Design the door that closes a heated vacuum tube for loading powder. It shuts against a flat flange, 140 mm across, with an O-ring 106 × 3.5 mm; ears on the flange reach 100 mm from the axis on both sides. The hinge is a vertical 6 mm pin, 90 mm from the axis and 6 mm in front of the flange's face, between lugs 25 mm apart. On the opposite side an M8 swing bolt, also 90 mm out, must drop into the door and be tightened by a knob; the bolt's eye, 18 mm across and 9 mm wide, stands 1 mm out of the flange's face. The outer face carries a disc heater held by one central M4 screw, and a guard held by four M4 screws on a 126 mm circle. Full vacuum, 175 °C, 25 a year.

The door must seal flat although its hinge is welded. So it floats: the hinge hole is 6.5 mm on a 6 mm pin, and the 24 mm knuckle has 1 mm of end play.

The pin lies only 6 mm from the flange, whose ear reaches past it. A square knuckle ending 5 mm beyond the pin would have corners √(5² + 6²) = 7.8 mm away and would jam. Rounded to 5 mm, it stays within 6 mm and turns.

It is milled to 12 mm from a laser-cut 304 blank 15 mm thick, which leaves metal to face the sealing side flat. Pressure alone stresses the plate by under 3 MPa; the threads set the thickness. The M4 holes end about 9 mm deep, which leaves 3 mm of sound metal toward the inner face. A 9.4 mm open slot takes the swing bolt. The price of the short knuckle is 1.75 mm of metal beyond the hinge hole, enough for a door of under 2 kg.

The model, in FreeCAD:

```python
"""Vaporizer door. The tube's axis is z, and the door's inner face lies on the flange at z = 0, its outer face at -12; x points to the hinge, y up."""

import FreeCAD as App
import Part
from FreeCAD import Vector
import math

DOOR_D = 140
DOOR_T = 12
DOOR_EAR = 90
KNUCKLE_W = 24
KNUCKLE_R = 5
SHIELD_PCD = 126
PITCH = {3: 0.5, 4: 0.7, 5: 0.8, 6: 1, 8: 1.25, 10: 1.5, 12: 1.75}
TAP_DRILL = {3: 2.5, 4: 3.3, 5: 4.2, 6: 5, 8: 6.8, 12: 10.2}
BACK = Vector(0, 1, 0)


def bolt_circle(d, count, start=45):
    angles = [math.radians(start + 360 * k / count) for k in range(count)]
    return [(d / 2 * math.cos(a), d / 2 * math.sin(a)) for a in angles]


def tap(d, starts, depth):
    """Blind threads; the core hole goes two pitches further."""
    core = TAP_DRILL[d] / 2
    end = depth + 2 * PITCH[d]
    hole = Part.makeCylinder(d / 2, depth).multiFuse([
        Part.makeCylinder(core, end),
        Part.makeCone(core, 0, 0.6 * core, Vector(0, 0, end)),  # the drill's point
    ])
    return [hole.translated(start) for start in starts]


EYE_W = 9
BOLT_SLOT = EYE_W + 0.4
DOOR_EYE_ROOM = 4
EAR_END = DOOR_EAR + 10
KNUCKLE_BORE = 6.5


def bolt_slot(z0, z1, deeper=0):
    """The fork that the swing bolt lies in."""
    r = BOLT_SLOT / 2
    x = deeper - DOOR_EAR
    sides = Part.makePolygon([
        Vector(x, r, z0),
        Vector(x - 40, r, z0),
        Vector(x - 40, -r, z0),
        Vector(x, -r, z0),
    ])
    end = Part.Arc(Vector(x, -r, z0), Vector(x + r, 0, z0), Vector(x, r, z0)).toShape()
    return Part.Face(Part.Wire(sides.Edges + [end])).extrude(Vector(0, 0, z1 - z0))


disc = Part.makeCylinder(DOOR_D / 2, DOOR_T, Vector(0, 0, -DOOR_T))
ears = Part.makeBox(EAR_END + DOOR_EAR + KNUCKLE_R, KNUCKLE_W, DOOR_T,
                    Vector(-EAR_END, -KNUCKLE_W / 2, -DOOR_T))
door = disc.fuse(ears).removeSplitter()

# corners between the disc and the ears
corners = [e for e in door.Edges
           if e.BoundBox.ZLength > DOOR_T / 2 and abs(e.CenterOfMass.x) < DOOR_D / 2]
door = door.makeFillet(6, corners)

# round end of the knuckle
knuckle = [e for e in door.Edges
           if e.BoundBox.YLength > KNUCKLE_W / 2
           and e.CenterOfMass.x > DOOR_EAR + KNUCKLE_R - 0.01]
door = door.makeFillet(KNUCKLE_R, knuckle)

door = door.cut(bolt_slot(-DOOR_T, 0, DOOR_EYE_ROOM))
door = door.cut(Part.makeCylinder(KNUCKLE_BORE / 2, KNUCKLE_W,
                                  Vector(DOOR_EAR, -KNUCKLE_W / 2, -DOOR_T / 2), BACK))
door = door.cut(tap(4, [Vector(x, y, -DOOR_T) for x, y in [(0, 0), *bolt_circle(SHIELD_PCD, 4)]], 6.5))

result = door.removeSplitter()
Part.show(result)
```
